- One of two side plates that hang a brake master cylinder from its spring-loaded guides.
- Datum: cylinder axis, halfway between the cylinder's mounting bolts.
- The cylinder's mounting faces are 24 mm out from the axis; two 3/8 in bolts pass through them, 90 mm apart and 40 mm above the axis.
- Guide lugs stand at both ends, their inner faces 75 mm from the middle. They reach 64 mm above the axis and are joined to this part.
- Springs beside the cylinder fill the space up to 21 mm above the axis.
- Worst load: the front lug brings 3 kN lengthways, acting at the height of the axis and 31 mm out from it.
- Inside a case, damp, some brake fluid; 4,000 a year.

A flat strip does this: S355, 4 mm thick, laser-cut to 150 × 40 mm so that its ends butt against the lugs for welding. It starts 24 mm above the axis, clear of the springs, and ends level with the lugs at 64 mm.

The load acts below the plate, so it bends the plate in its own plane. The arm from the axis to the plate's middle is 44 mm: 3,000 × 44 over 4 × 40²/6 gives 124 MPa, and the direct load adds 19 MPa. At the bolt hole these two come to about 170 MPa.

The load also acts 5 mm outside the plate's middle, which stands 26 mm out from the axis, and so bends the plate sideways: 3,000 × 5 over 40 × 4²/6 adds 141 MPa. Between the lug and the cylinder's mounting face the total is therefore about 283 MPa. S355 yields at 355 MPa, so the plate holds, but only by a factor of 1.25. At the hole, the bolt clamps the plate to the mounting face, which takes over the sideways bending.

The two bolt holes are 9.8 mm, 90 mm apart and 16 mm above the lower edge. There are no bends or tapped holes, and the same piece serves on either side.

The part in CadQuery (millimetres):

```python
"""Carrier plate. y = 0 is the middle of its thickness, 26 mm out from the cylinder axis; x and z run from the brief's datum."""

import cadquery as cq

CLEAR_3_8 = 9.8
BRACKET = 4
CARRIER_L = 150
CYLINDER_BOLTS = 90
CYLINDER_BOLT_Z = 40
CARRIER_BOTTOM = 24
CARRIER_TOP = 64
SIDES = (-1, 1)

result = (
    cq.Workplane("XZ")
    .center(0, (CARRIER_BOTTOM + CARRIER_TOP) / 2)
    .rect(CARRIER_L, CARRIER_TOP - CARRIER_BOTTOM)
    .extrude(BRACKET / 2, both=True)
    .cut(
        cq.Workplane("XZ")
        .pushPoints([(s * CYLINDER_BOLTS / 2, CYLINDER_BOLT_Z) for s in SIDES])
        .circle(CLEAR_3_8 / 2)
        .extrude(BRACKET, both=True)
    )
)
```
